Between its legs, a long machine bed has a top rail and a low rail on each side. We want an upright that ties the two together about mid-bay: two at the front and three at the rear of each machine, 200 a year.

Both rails are steel channels, 40 mm deep from the bed's outer face, with 5 mm flanges. The low rail's top is 280 mm above the floor and the top rail's underside is at 685 mm. Sheet panels cover the outer face, so nothing may stand out past it, nor further in than the rails' flanges. A sheet floor at 380 mm will be cut out to suit.

The worst-placed upright takes the weight from two hood ribs, an estimated 525 N. It stays in for the life of the bed, among glue drips and wood dust.

A 405 mm upright with 525 N on it is hardly loaded. I use 50 x 25 x 2.5 mm box tube in S235, which has about 340 mm² of steel: 525 / 340 = 1.5 MPa. Strength does not set the size.

The 25 mm side points into the bed. With the outer face flush with the rails, the tube ends 15 mm short of their flange edges, which leaves room for the weld and keeps the cut-out in the floor shallow. The 50 mm side runs along the rail and gives a longer weld there.

The tube is sawn square at both ends and welded to the flanges. That closes it, and the air inside would expand and blow through the last of the weld. A 4 mm vent in one narrow side, 30 mm above the lower end, lets it out. The weld across the outer face is ground flush, or it would hold the panels off.

CAD program (CadQuery, mm):

```python
"""Post. z = 0 is its lower end, on the low rail, 280 above the floor. x runs along the rail; y = 0 is the tube's middle, 12.5 in from the bed's outer face."""

import cadquery as cq

BED_TOP = 760
CHANNEL_W = 75
LOW_RAIL_Z = 205
TOP_RAIL_Z = BED_TOP - CHANNEL_W
POST_W = 50
POST_D = 25
POST_T = 2.5
POST_Z = LOW_RAIL_Z + CHANNEL_W


def box_tube(length, w, h, wall):
    outer = cq.Workplane("XY").rect(w, h).extrude(length).edges("|Z").fillet(1.5 * wall)
    bore = (
        cq.Workplane("XY")
        .rect(w - 2 * wall, h - 2 * wall)
        .extrude(length)
        .edges("|Z")
        .fillet(0.5 * wall)
    )
    return outer.cut(bore)


top = TOP_RAIL_Z

vent = cq.Workplane("YZ", origin=(-POST_W / 2, 0, 30)).circle(4 / 2).extrude(POST_T)

result = box_tube(top - POST_Z, POST_W, POST_D, POST_T).cut(vent)  # vent for welding
```
